Three flat arms of a small flying robot, each 24 mm wide, meet at one point and are joined by a light plate above and another below; this part is the face of those plates, bonded to a 6.4 mm core that it must cover to within 0.5 mm of the edge. From the meeting point the arms run at -90°, 30° and 100°, and 4.8 mm dowels pass through at 0 and 32 mm along the first, 24, 39 and 54 mm along the second, and 28 and 61 mm along the third. A hard landing puts up to 650 N of pull or push into it along the -90° arm, hands and wires touch its edge, every gram counts, the workshop can't cut carbon fibre, and twelve are needed a year.

The face has to carry 650 N at very little mass, and carbon is ruled out. I use 0.3 mm 7075-T6 sheet. Across a 23.6 mm leg with a 5 mm hole, the stress is 650/(0.3 x 18.6) = 116 MPa, under a quarter of yield.

The outline is a Y with legs of 47.8, 61.8 and 67.8 mm, so each runs at least 6.8 mm past its last dowel. It ends 0.2 mm inside the core's edge, where the thin sheet is less likely to catch a hand or a wire. The tips are rounded, and so are the crotches, which avoids a sharp notch where the legs meet.

Seven 5.0 mm holes leave 0.1 mm all round the dowels for adhesive. The part is flat, so a laser cuts it in one pass without tooling. Its plan has no symmetry, so it fits one way up only, but the same blank serves every face.

The part in FreeCAD (millimetres):

```python
"""Fork skin."""

from math import radians, sin, tan
import FreeCAD as App
import Part
from FreeCAD import Vector

BATTERY_ANGLE, ELECTRONICS_ANGLE = 30, 100  # 120 and 170 degrees from the motor arm
SKIN = 0.3
SETBACK = 0.2  # the deburred skins end behind the core's edge, so that no foil stands out at hands, ties and tape
HALF = 12
FORK_LEGS = [(-90, 48), (BATTERY_ANGLE, 62), (ELECTRONICS_ANGLE, 68)]  # direction, length
FORK_TIP_R, FORK_CROTCH_R = 7, 4
MOTOR_LEG_SCREWS, BATTERY_LEG_SCREWS, ELECTRONICS_LEG_SCREWS = (0, 32), (24, 39, 54), (28, 61)
SLEEVE_HOLE = 5


def within(angle, x, y=0):
    """Where a place on a leg lies in the fork's frame."""
    return App.Rotation(Vector(0, 0, 1), angle).multVec(Vector(x, y, 0))


def leg_tip(angle, length, setback):
    return [(within(angle, length - setback, side * (HALF - setback)), FORK_TIP_R - setback) for side in (-1, 1)]


def crotch(first, second, setback):
    half = (second - first) % 360 / 2
    return within(first + half, (HALF - setback) / sin(radians(half))), (FORK_CROTCH_R if half < 80 else 60) + setback


def outline(corners):
    """A closed wire through the corners, each rounded with its radius."""
    arcs = []
    for k, (p, r) in enumerate(corners):
        back = (corners[k - 1][0] - p).normalize()
        ahead = (corners[(k + 1) % len(corners)][0] - p).normalize()
        half = back.getAngle(ahead) / 2
        reach = r / tan(half)
        middle = p + (back + ahead).normalize() * (r / sin(half) - r)
        arcs.append((p + back * reach, middle, p + ahead * reach))
    edges = []
    for k, (start, middle, end) in enumerate(arcs):
        edges.append(Part.Arc(start, middle, end).toShape())
        edges.append(Part.LineSegment(end, arcs[(k + 1) % len(arcs)][0]).toShape())
    return Part.Wire(edges)


FORK_SCREWS = [*(within(-90, x) for x in MOTOR_LEG_SCREWS), *(within(BATTERY_ANGLE, x) for x in BATTERY_LEG_SCREWS),
               *(within(ELECTRONICS_ANGLE, x) for x in ELECTRONICS_LEG_SCREWS)]

corners = []
for k, leg in enumerate(FORK_LEGS):
    corners += leg_tip(*leg, SETBACK)
    corners.append(crotch(leg[0], FORK_LEGS[(k + 1) % 3][0], SETBACK))

plate = Part.Face(outline(corners)).extrude(Vector(0, 0, SKIN))
for place in FORK_SCREWS:
    plate = plate.cut(Part.makeCylinder(SLEEVE_HOLE / 2, SKIN + 2, place - Vector(0, 0, 1)))

result = plate
Part.show(result)
```
